Each track of an outdoor tracked wheelchair needs a straight lower member that ties its three road axles together. The axles run crosswise in 22 mm steel sleeves, 80 mm long, at 0 and 199 mm either side of the middle; the member holds the sleeves square and level. It ends 305 mm either side of the middle against flat end plates, and upright posts and side members 25 mm square join it in between. Wheel hubs leave 80 mm of width, and the track's inner lugs pass 64 mm below the axle line. In the worst case half the loaded chair, doubled for bumps, stands on the middle axle: 3,440 N. It meets mud and water, and 1,600 are needed a year.

The load bends this member upright, so I want a section taller than it is wide. Taken as a beam held only at its ends, it sees 3,440 × 610 / 4 = 525 N m. A 50 × 25 × 2 mm box tube in S235, less the sleeve holes, carries that at about 160 MPa, and the posts between its ends will lower it.

I saw it square to 610 mm and drill three cross holes in a jig, 106, 305 and 504 mm from one end. They are 22.25 mm, so a 22 mm sleeve slides through both walls and is welded where it comes out. The holes lie on the tube's middle line, where bending stress is least. Half the height is 25 mm, which leaves 39 mm above the track's lugs. The 25 mm width matches the posts and sits well inside the 80 mm between hubs. It is powder coated with its frame.

CAD program (CadQuery, mm):

```python
"""Track rail, drawn from one end: z runs along it, and x is up when it is fitted."""

import cadquery as cq

BOX_R = 3  # outside corner of thin-walled box tube
ROAD_X = 199
SLEEVE_D = 22
RAIL_X, RAIL_W, RAIL_H = 305, 25, 50
WALL = 2
LENGTH = 2 * RAIL_X


def bar(w, h, r):
    return cq.Workplane("XY").rect(w, h).extrude(LENGTH).edges("|Z").fillet(r)


sleeve_holes = (
    cq.Workplane("XZ")
    .pushPoints([(0, RAIL_X + x) for x in (-ROAD_X, 0, ROAD_X)])
    .circle((SLEEVE_D + 0.25) / 2)
    .extrude(RAIL_W, both=True)
)

result = (
    bar(RAIL_H, RAIL_W, BOX_R)
    .cut(bar(RAIL_H - 2 * WALL, RAIL_W - 2 * WALL, BOX_R - WALL))
    .cut(sleeve_holes)
)
```
